A short shaft carries the drive from a mitre gear to the wave generator of a robot's tool gearbox. Measured along the shaft from the point where the gear axes meet:

- mitre gear, module 0.8, 20 teeth, bore 6, its back at 16 mm, with an M3 set screw at 13; the middle of its teeth lies at 6.7, and 6.7 from the shaft's axis;
- spacer from 16 to 21, then a ball bearing 6 × 13 × 5 up to 26, which locates the shaft;
- wave generator with a D-shaped bore of 6 from 43 to 46.6, then a round bore of 4.2 up to 48.85; it needs a shoulder at 43;
- ball bearing 4 × 9 × 4, from 49 to 53;
- between the large bearing and the wave generator, a fixed sleeve of 11 bore.

It turns at up to 6000 rpm and carries 0.5 N m at the peak, in grease. Gear and bearing must slide on by hand. We need 1,500 a year.

Everything is threaded on from the two ends, so the shaft is thickest in the middle: 8 mm from 26 to 43. One end of that collar is the shoulder for the locating bearing, the other for the wave generator, and it clears the 11 mm sleeve by 1.5 all round.

The seats are 5.98 and 3.98, which lets the parts slide on; the locating bearing is set with retaining compound. The 4 mm end carries no torque. Where torque passes, the shaft is 6 mm with a flat 0.5 deep: 16 × 500 / (π × 5.5³) = 15 MPa. The gear overhangs its bearing and bends the shaft harder than that: its teeth push with 500 / 6.7 = 75 N, 17 mm from the bearing's middle, which gives 32 × 75 × 17 / (π × 5.98³) = 61 MPa. C45 stands some 250 MPa of rotating bending, and about half of that at the collar's sharp corner. It has plenty in hand, and a keyway would only weaken so thin a shaft.

It's turned from bar in a collet, which keeps the seats in line at 6000 rpm. Both flats are milled in one set-up.

The model, in OpenSCAD:

```openscad
// J6 shaft.

$fn = 96;

SHAFT_EDGE = 0.3;
J6_SEAT = -39;
FLAT = 0.5;
END_GAP = 0.3;
MINI_GENERATOR_Z = [4, 7.6];
MINI_BEARING_Z = 10;
MITRE_BACK = 16;
J6_BEARING_X = -26;

MINI_SHAFT_STEPS = [MINI_GENERATOR_Z[0], MINI_GENERATOR_Z[1] - END_GAP, MINI_BEARING_Z + 4];  // collar, shoulder and tip, from the reducer's back

collar = MINI_SHAFT_STEPS[0] - J6_SEAT;
shoulder = MINI_SHAFT_STEPS[1] - J6_SEAT;
tip = MINI_SHAFT_STEPS[2] - J6_SEAT;

module turned_piece(edge) {
    bottom = 7;
    bearing = -J6_BEARING_X;
    r_seat = 5.98 / 2;
    r_collar = 8 / 2;
    r_tip = 3.98 / 2;

    rotate_extrude()
        polygon([
            [0, bottom],
            [r_seat - edge, bottom], [r_seat, bottom + edge],
            [r_seat, bearing],
            [r_collar - edge, bearing], [r_collar, bearing + edge],
            [r_collar, collar - edge], [r_collar - edge, collar],
            [r_seat, collar],
            [r_seat, shoulder - edge], [r_seat - edge, shoulder],
            [r_tip, shoulder],
            [r_tip, tip - edge], [r_tip - edge, tip],
            [0, tip]
        ]);
}

module shaft_flat(d, z0, z1) {
    translate([d / 2 - FLAT, -8, z0])
        cube([FLAT + 1, 16, z1 - z0]);
}

module j6_shaft() {
    difference() {
        turned_piece(SHAFT_EDGE);
        shaft_flat(6, 5, MITRE_BACK);
        shaft_flat(6, collar, shoulder + 2);
    }
}

j6_shaft();
```
